Two wheels a year go on the servos of a robot's arm. One carries the arm's side plate by two M2 screws, each 20 mm from the axis and 90 degrees apart; the other works as a crank, with an M2 pin at the same 20 mm radius. Each sits on a round servo horn, 20 mm across, which has a 6 mm pilot 1.5 mm high and two M2 bolts 7.5 mm either side of the axis. On a full pack the servo stalls at 2.2 N m, which puts 110 N on the crank pin at mid-stroke and up to 350 N at the outer end of its travel. There is room for a radius of 35 mm.

Since both jobs use a 20 mm radius, one disc can do both if it has holes for either: four of 2.2 mm, a quarter turn apart, set 45 degrees from the horn's bolts. Any of them can be the crank pin's, and any neighbouring pair holds the side plate.

The disc is 3 mm acetal, laser cut. At stall each horn bolt carries 2.2 / 0.015 = 147 N, which is 24 MPa on a 2 × 3 mm bearing area; the crank pin's 350 N gives 58 MPa. Acetal takes both for a moment, and does not crack at the holes as a brittle sheet might.

The centre hole is reamed to 6.1 mm, so the pilot centres the wheel and the bolts only drive it. At 60 mm across, 8.9 mm of material remains outside the outer holes.

The model, in CadQuery:

```python
"""Servo wheel. Carries the arm on the swing servo, and is the crank on the push servo."""

import cadquery as cq

SIDES = (-1, 1)
M2_CLEAR = 2.2
HORN_BOLT_R = 7.5
HORN_BOLTS = [(0, j * HORN_BOLT_R) for j in SIDES]
WHEEL_BORE = 6.1
WHEEL_D, WHEEL_T, CRANK_R = 60, 3, 20

result = (
    cq.Workplane("XY")
    .circle(WHEEL_D / 2)
    .circle(WHEEL_BORE / 2)
    .pushPoints(HORN_BOLTS)
    .circle(M2_CLEAR / 2)
    .polarArray(CRANK_R, 45, 360, 4)
    .circle(M2_CLEAR / 2)
    .extrude(WHEEL_T)
)
```
